Lower half of a toy's hand control, for a child of three. Datum: x towards the cord, y across, z up; the joint with the upper half is at z 7.

- Upper half: 50 × 34 mm at the joint, centred on x 0, y 0, corner radii 11 mm at the rear and 16 mm in front. A well for the ribbon runs up through it, and the well's side walls are notched from x −17.9 to −10.7, up to z 9.1, for the ends of a bar.
- Circuit board: 1 mm thick, underside at z 3.5. Three 2.3 × 8 mm screws from below, at (1, 11), (1, −11) and (13.5, 6.5), pass through it into the upper half.
- Push switch on the board at (8.5, −9.3), pressed down with 1.6 N.
- Cord: 3.3 mm, leaves at y 0, z 7. Its hexagon ferrule, 5.5 mm over flats, lies from x 20 to 23 and must be held against pull, push and twist.
- Hand ribbon: 15 mm wide, enters at the rear at z 7, is looped and sewn on, and pulls with 90 N.
- Moulds without slides.
- Yearly need: 300,000.

The ribbon's pull sets the strongest feature. An oval bar, 7 mm long in the direction of pull and 4 mm high, spans a well about 23.6 mm wide. With 90 N spread over the ribbon's 15 mm it bends to about 360 / 23 = 16 MPa, well within ABS. The well is open from below, so the mould forms the bar without a slide, and the ribbon can be passed round it.

The walls are 1.5 mm. The underside lies at z −2 and has a hollow 2 mm deep for a finger.

Three posts carry the board at z 3.5. The screws' heads sink into wells and seat 1.4 mm below the board, so one set of screws clamps both halves and the board. A 3 mm peg stands under the push switch, because the thin board would otherwise bend at each press.

A rib behind the ferrule and a cheek at each side stop push and twist, and the front wall takes the pull.

CAD program (CadQuery, mm):

```python
"""Handset bottom."""

from math import radians, tan
import cadquery as cq

RIB_DRAFT = 0.6
LEASH_D = 3.3
FERRULE_FLATS = 5.5
HANDSET_FOOT, WAIST_X, WAIST_R = -2, 2, 45  # the underside, and the hollow for a finger in it
HANDSET = ((-25, -17, 11), (25, -17, 16), (25, 17, 16), (-25, 17, 11))
HANDSET_SEAM, HANDSET_H, HANDSET_WALL, HANDSET_EDGE, HANDSET_NOSE = 7, 16.5, 1.5, 4.5, 31
WINDOW = ((-20, -11.5, 6), (-4.5, -11.5, 1.5), (-9.5, 0, 14), (-4.5, 11.5, 1.5), (-20, 11.5, 6))
BUTTON_AT = (8.5, -9.3)
CHIN = ((22, -4, 0), (26.6, -4, 3), (26.6, 4, 3), (22, 4, 0))  # the tab under the nose
HANDSET_SCREWS = ((1, 11), (1, -11), (13.5, 6.5))
KEY_BOARD_Z = 3.5
FERRULE_X = 20
RIBBON_W = 15
RIBBON_BAR = (-15.8, -12.8)
RIBBON_BAR_D = 4


def outline(corners, grow=0):
    """A polygon of corners (x, y, radius), grown all round."""
    points = [cq.Vector(x, y, 0) for x, y, _ in corners]
    face = cq.Face.makeFromWires(cq.Wire.makePolygon(points, close=True))
    for point, (_, _, radius) in zip(points, corners):
        if radius:
            corner = min(face.Vertices(), key=lambda v: (v.Center() - point).Length)
            face = face.fillet2D(radius, [corner])
    if grow:
        face = cq.Face.makeFromWires(face.outerWire().offset2D(grow, "arc")[0])
    return face


def oblong(x0, x1, y0, y1):
    return outline(((x0, y0, 0), (x1, y0, 0), (x1, y1, 0), (x0, y1, 0)))


def prism(face, z0, z1, draft=0):
    """The face at z0, drawn to z1 and narrowing that way."""
    face = face.moved(cq.Location(cq.Vector(0, 0, z0)))
    return cq.Workplane(obj=cq.Solid.extrudeLinear(face, cq.Vector(0, 0, z1 - z0), draft))


def peg(at, d, root, tip, draft=RIB_DRAFT):
    """A round boss or core pin along z, d across at its tip."""
    wide = d / 2 + abs(tip - root) * tan(radians(draft))
    return (
        cq.Workplane("XZ", origin=(*at, 0))
        .polyline([(0, root), (wide, root), (d / 2, tip), (0, tip)])
        .close()
        .revolve(360, (0, 0, 0), (0, 1, 0))
    )


def block(x0, x1, y0, y1, z0, z1):
    return cq.Workplane("XY", origin=(x0, y0, z0)).box(x1 - x0, y1 - y0, z1 - z0, centered=False)


def handset_body(inset=0):
    """The lower half, from the seam to the underside."""
    waist = (
        cq.Workplane("XZ", origin=(WAIST_X, 30, -WAIST_R))
        .circle(WAIST_R + inset)
        .extrude(60)
    )
    return (
        prism(outline(HANDSET, -inset), HANDSET_SEAM, HANDSET_FOOT + inset, 3)
        .faces("<Z")
        .edges()
        .fillet(HANDSET_EDGE - inset)
        .cut(waist)
    )


def along_handset(profile):
    """A profile (x, radius), revolved about the leash's axis in the seam."""
    return (
        cq.Workplane("XZ", origin=(0, 0, HANDSET_SEAM))
        .polyline(profile)
        .close()
        .revolve(360, (0, 0, 0), (1, 0, 0))
    )


def handset_window(wall=0):
    """The well that the ribbon shows in; it widens from the seam."""
    draft = RIB_DRAFT if wall else 1
    return prism(outline(WINDOW, wall + 0.3), HANDSET_FOOT - 3, HANDSET_SEAM, draft)


def ribbon_bar():
    """Its ends lie in the window's walls."""
    x0, x1 = RIBBON_BAR
    return (
        cq.Workplane("XZ", origin=((x0 + x1) / 2, 0, HANDSET_SEAM))
        .slot2D(x1 - x0 + RIBBON_BAR_D, RIBBON_BAR_D)
        .extrude(30, both=True)
        .intersect(prism(outline(WINDOW, 1.2), 0, HANDSET_H))
    )


def handset_half():
    wall = handset_body(HANDSET_WALL / 2)
    chin = prism(outline(CHIN), HANDSET_SEAM, 1, 3).faces("<Z").edges().fillet(1.5)
    nose = along_handset(
        [(21, 0), (21, 5.2), (HANDSET_NOSE - 0.5, 3.2), (HANDSET_NOSE, 2.7), (HANDSET_NOSE, 0)]
    ).intersect(block(0, 40, -9, 9, HANDSET_FOOT, HANDSET_SEAM))
    half = handset_body().union(chin).union(nose).cut(handset_body(HANDSET_WALL))

    # A rib and two cheeks hold the leash's ferrule against push and twist
    near, far = FERRULE_FLATS / 2 + 0.05, FERRULE_FLATS / 2 + 1.4
    ribs = (
        oblong(FERRULE_X - 1.5, FERRULE_X, -4.3, 4.3),
        oblong(FERRULE_X - 1, 26, -far, -near),
        oblong(FERRULE_X - 1, 26, near, far),
    )
    half = half.union(handset_window(1.2).intersect(wall))
    for rib in ribs:
        half = half.union(prism(rib, HANDSET_FOOT, HANDSET_SEAM, RIB_DRAFT).intersect(wall))

    # What lies in the seam: the leash's bore and the ribbon's slot
    bore_r = LEASH_D / 2 + 0.05
    leash_bore = along_handset(
        [(16, 0), (16, bore_r), (HANDSET_NOSE + 1, bore_r), (HANDSET_NOSE + 1, 0)]
    )
    ribbon_slot = block(
        -27, WINDOW[0][0] + 2,
        -RIBBON_W / 2 - 0.5, RIBBON_W / 2 + 0.5,
        HANDSET_SEAM - 1.8, HANDSET_SEAM + 1.8,
    )
    return half.cut(handset_window()).cut(leash_bore).cut(ribbon_slot)


def handset_screw_well(at):
    return peg(at, 4.8, HANDSET_FOOT - 1, KEY_BOARD_Z - 1.4)


part = handset_half().union(ribbon_bar())
part = part.union(peg(BUTTON_AT, 3, 0.2, KEY_BOARD_Z))  # the peg backs the push switch
for at in HANDSET_SCREWS:
    boss = peg(at, 7, HANDSET_FOOT, KEY_BOARD_Z).intersect(handset_body(HANDSET_WALL / 2))
    part = part.union(boss).cut(handset_screw_well(at)).cut(peg(at, 2.6, 0, KEY_BOARD_Z, 0))

result = part
```
